Every actuator needs a permanent plate with its type, serial number, pressure and thrust. It goes on the outside of a painted cast leg.

The leg's face has a slight ridge down its middle, and the plate must not bridge it. From the ridge, the flat part runs 55 mm sideways to a rounded edge. Four pins, 2.5 mm with ridges up to 2.7 mm and heads of 4.4 mm, are driven into the leg. They stand at the corners of a rectangle 30 mm wide and 110 mm high, whose centre is 28 mm from the ridge.

The plate carries no load but must stay legible for the actuator's life, in rain and at -20 to 80 °C. Quantity: 300 a year.

Legibility in the weather points to stainless 304, and with no load 1 mm sheet is enough. It is laser cut and tumbled, so the edges don't cut hands.

The outline is 40 x 120 mm, which puts 5 mm of metal around each pin's centre. The 4.4 mm heads stay well inside the edge. On the leg the plate starts 8 mm from the ridge and ends 7 mm before the rounded edge, so it lies flat.

The holes are 3 mm, which passes the pins' 2.7 mm ridges and leaves a little for drilling error in the casting. The corners have a 2 mm radius. The field between the pins stays free for the text.

CAD program (CadQuery, mm):

```python
"""Rating plate."""

import cadquery as cq

SHEET_T = 1
PLATE_SIZE = (40, 120)
PLATE_PINS = (30, 110)
PLATE_HOLE = 3
CORNER_R = 2


result = (
    cq.Workplane("XY")
    .box(*PLATE_SIZE, SHEET_T, centered=(True, True, False))
    .edges("|Z")
    .fillet(CORNER_R)
    .faces(">Z")
    .workplane(origin=(0, 0, SHEET_T))
    .rarray(*PLATE_PINS, 2, 2)
    .hole(PLATE_HOLE)
)
```
